Design the pinion that takes a small servo motor's torque, 16 mN m at stall and up to 29,200 rpm, to a bronze wheel of 50 teeth, module 0.3, at 9 mm centres and a ratio of 5:1. Heights from the motor's face: the knurled 1.5 mm shaft ends at 3.4 mm, the motor's boss at 1.2, the wheel's teeth run from 1.7 to 2.5, and a roof hangs at 3.8. The pinion is on the shaft before the motor goes in through a 5 mm hole; the wheel's profile shift will follow the pinion's, and 100,000 are needed a year.

Ratio and wheel fix 10 teeth. So few would be undercut, and the shift that just avoids it is 1 - 10/17 = 0.41; I use 0.4. That gives 3.84 mm across the tips, which passes the 5 mm hole with over 0.5 mm a side.

The tooth force is small, 16 mN m / 1.5 mm = 11 N, but every tooth meets the wheel five times as often as the wheel's own teeth do. So it is 42CrMo4 bar at 30 HRC, turned, drilled and hobbed, with no hardening afterwards.

The wheel needs only 0.8 mm of tooth. The pinion is 2 mm long for its grip on the shaft, from 1.4 to 3.4 mm, clear of boss and roof. The bore is 1.45 mm, pressed on the knurl, and 0.52 mm of steel remains under the tooth roots.

The part in CadQuery (millimetres):

```python
"""Motor pinion, standing on its own z = 0, which lies 1.4 mm above the motor's face."""

import math
import cadquery as cq

CENTRES_1 = 9
STAGE_1 = (0.3, 10, 50, 0.4, CENTRES_1, 0.07)
PRESSURE_ANGLE, PINION_BACKLASH = 20, 0.01  # the wheel takes the rest
MOTOR_PINION_Z = (24.1, 26.1)  # from the servo's base; the motor's face is at 22.7
MOTOR_SHAFT_HOLE = 1.45


def polar(radius, degrees):
    return radius * math.cos(math.radians(degrees)), radius * math.sin(math.radians(degrees))


def span(heights):
    return heights[1] - heights[0]


def involute(angle):
    return math.tan(angle) - angle


def pinion_of(stage):
    module, teeth, _, shift, _, _ = stage
    return module, teeth, shift, PINION_BACKLASH


def tip_d(gear):
    module, teeth, shift, _ = gear
    return module * (teeth + 2 + 2 * shift)


def half_tooth(gear, radius):
    """Half the angle of an involute tooth at a radius."""
    module, teeth, shift, backlash = gear
    pressure, pitch_r = math.radians(PRESSURE_ANGLE), module * teeth / 2
    here = math.acos(min(1, pitch_r * math.cos(pressure) / radius))
    thickness = module * (math.pi / 2 + 2 * shift * math.tan(pressure)) - backlash
    return math.degrees(thickness / (2 * pitch_r) + involute(pressure) - involute(here))


def gear_outline(gear):
    """Involute teeth with rounded roots, the first one on +x."""
    module, teeth, _, _ = gear
    pitch, tip = 360 / teeth, tip_d(gear) / 2
    root = tip - 2.25 * module
    foot = root + 0.3 * module
    flank = (foot, (foot + tip) / 2, tip)
    outline = cq.Workplane("XY").moveTo(*polar(foot, -half_tooth(gear, foot)))
    for k in range(teeth):
        middle = k * pitch
        rising, falling = ([polar(r, middle + side * half_tooth(gear, r)) for r in flank] for side in (-1, 1))
        outline = (
            outline.threePointArc(rising[1], rising[2])
            .threePointArc(polar(tip, middle), falling[2])
            .threePointArc(falling[1], falling[0])
            .threePointArc(polar(root, middle + pitch / 2), polar(foot, middle + pitch - half_tooth(gear, foot)))
        )
    return outline.close()


gear = pinion_of(STAGE_1)
length = span(MOTOR_PINION_Z)
bore = MOTOR_SHAFT_HOLE

result = gear_outline(gear).extrude(length).faces(">Z").workplane().hole(bore)
```
